The upper half of an air gripper is wanted: it hangs from a turntable and holds the cylinder for a 50 mm piston. Heights count up from its joint with the jaw case. That case enters the cylinder by 11 mm and has M5 screws at (±33, ±18) and a 6 mm pin at (-38, 0). The piston is 24 mm high over its bosses, moves 18 mm, and works at 6 bar both ways. A valve block on the +x side feeds ports at heights 13 and 51 and has M4 screws at height 20, y = ±17. A sensor on the -x side has M3 screws at height 10, y = ±7. The turntable, at most 110 mm up, has a 78 mm spigot 4 mm high, M6 threads at ±38 and a 6 mm pin at (38, 26). In its middle the shaft's M8 screw, on a 23 mm washer, reaches 12 mm below the spigot. Yearly number: 12.

One block of 6061, milled from both ends, saves a separate cylinder tube and its seals. It is 96 mm high and 90 mm across.

The lower bore is 53 mm deep: 11 for the case's spigot, 24 for the piston and 18 for its stroke. A 1 mm lead-in eases the piston's seal in. Further up, the seal has to pass the lower port, whose edge in the bore could nick it if it were sharp: that edge is rounded by 0.3 mm. The upper port's edge can stay sharp, as the seal never reaches it. The upper hollow, 78 mm wide and 39 deep, centres on the turntable, clears the shaft's screw and takes out about 0.5 kg. Between them stays a 4 mm floor. At 6 bar on a 50 mm circle it sees under 30 MPa.

The top 16 mm is a square flange. Below it the corners are bevelled by 22 mm, so that the four M6 screws can come up from underneath, with their heads clear of the body.

Air enters through 3 mm cross holes, straight from the valve block's face into each end of the bore, so no tube can come loose between valve and piston.

CAD program (FreeCAD, mm):

```python
"""Gripper body; z = 0 is its top face, under the turntable, and the joint with the jaw case is at z = -96."""

import FreeCAD as App
import Part
from FreeCAD import Vector

UP = Vector(0, 0, 1)
DOWN = Vector(0, 0, -1)
OUT = Vector(1, 0, 0)
IN = Vector(-1, 0, 0)
PITCH = {3: 0.5, 4: 0.7, 5: 0.8, 6: 1, 8: 1.25, 10: 1.5}
CLEAR = {3: 3.4, 4: 4.5, 5: 5.5, 6: 6.6, 8: 9, 10: 11, 14: 14.5, 25: 25.5, 32: 32.5}
LEAD_IN = 0.5
SEAL_LEAD_IN = 1
SLIP = 0.02
DOWEL = 6
DOWEL_SLIP_HOLE = 12
HEAD_W = 90
FOOT_CORNER = 3
AIRWAY = 3
PORT_EDGE_R = 0.3  # on the lower port's edge in the bore, which the piston's seal passes on assembly
SWITCH_HOLE = 7
SWITCH_THREAD = 7
TABLE_BOLT = 38
TABLE_DOWEL = (38, 26)
TABLE_BOLTS = [(a * TABLE_BOLT, b * TABLE_BOLT) for a in (-1, 1) for b in (-1, 1)]
BODY_H = 96
BODY_FLANGE = 16
BODY_BEVEL = 22
BODY_HOLLOW = 78
BODY_HOLLOW_H = 39
STROKE = 18
PISTON_D = 50
PISTON_H = 16
PISTON_BOSS = 4
SPIGOT = 11
BORE_H = SPIGOT + STROKE + PISTON_H + 2 * PISTON_BOSS
PISTON_TOP = BORE_H - BODY_H
GRIP_PORTS, VALVE_SCREW, VALVE_Z, VALVE_THREAD = (PISTON_TOP - 2, SPIGOT + 2 - BODY_H), 17, -76, 12
GRIP_SWITCH_Z = -86
CASE_SCREWS, CASE_THREAD, CASE_DOWEL = [(a * 33, b * 18) for a in (-1, 1) for b in (-1, 1)], 12, (-38, 0)


def fourfold(quarter):
    """The corners of a shape that is symmetric both ways, from those of its first quarter."""
    upper = [*quarter, *[(-x, y) for x, y in quarter[::-1]]]
    return [*upper, *[(x, -y) for x, y in upper[::-1]]]


def bevelled(length, width, bevel):
    return fourfold([(length / 2, width / 2 - bevel), (length / 2 - bevel, width / 2)])


def prism(corners, start, end):
    """Extrudes an outline between two heights."""
    points = [Vector(x, y, start) for x, y in corners]
    return Part.Face(Part.makePolygon(points + points[:1])).extrude(Vector(0, 0, end - start))


def bore(point, way, d, depth, lead_in=0):
    """A flat-bottomed hole whose mouth is at point and faces way."""
    hole = Part.makeCylinder(d / 2, depth, point - way * depth, way)
    if lead_in:
        hole = hole.fuse(Part.makeCone(d / 2, d / 2 + lead_in, lead_in, point - way * lead_in, way))
    return hole


def tapped(point, way, d, depth):
    """A blind thread, drilled three pitches deeper."""
    return bore(point, way, d, depth).fuse(bore(point, way, d - PITCH[d], depth + 3 * PITCH[d]))


OCTAGON_OUTLINE = bevelled(HEAD_W, HEAD_W, BODY_BEVEL)

flange = Part.makeBox(HEAD_W, HEAD_W, BODY_FLANGE, Vector(-HEAD_W / 2, -HEAD_W / 2, -BODY_FLANGE))
flange = flange.makeFillet(FOOT_CORNER, [e for e in flange.Edges if e.BoundBox.ZLength > BODY_FLANGE / 2])
body = flange.fuse(prism(OCTAGON_OUTLINE, -BODY_H, -BODY_FLANGE)).removeSplitter()

holes = [bore(Vector(0, 0, 0), UP, BODY_HOLLOW, BODY_HOLLOW_H, LEAD_IN)]
holes += [bore(Vector(x, y, 0), UP, CLEAR[6], BODY_H) for x, y in TABLE_BOLTS]
holes.append(bore(Vector(*TABLE_DOWEL, 0), UP, DOWEL + SLIP, DOWEL_SLIP_HOLE + 1))
holes.append(bore(Vector(*CASE_DOWEL, -BODY_H), DOWN, DOWEL + SLIP, DOWEL_SLIP_HOLE + 1))
holes.append(bore(Vector(0, 0, -BODY_H), DOWN, PISTON_D, BORE_H, SEAL_LEAD_IN))
holes += [tapped(Vector(x, y, -BODY_H), DOWN, 5, CASE_THREAD) for x, y in CASE_SCREWS]
holes += [bore(Vector(HEAD_W / 2, 0, z), OUT, AIRWAY, (HEAD_W - PISTON_D) / 2 + 2) for z in GRIP_PORTS]
for hole in holes:
    body = body.cut(hole)

port_mouth = Vector(PISTON_D / 2, 0, GRIP_PORTS[1])
port_edge = min(body.Edges, key=lambda edge: (edge.CenterOfMass - port_mouth).Length)
body = body.makeFillet(PORT_EDGE_R, [port_edge])

for y in (-VALVE_SCREW, VALVE_SCREW):
    body = body.cut(tapped(Vector(HEAD_W / 2, y, VALVE_Z), OUT, 4, VALVE_THREAD))
for y in (-SWITCH_HOLE, SWITCH_HOLE):
    body = body.cut(tapped(Vector(-HEAD_W / 2, y, GRIP_SWITCH_Z), IN, 3, SWITCH_THREAD))

result = body
Part.show(result)
```
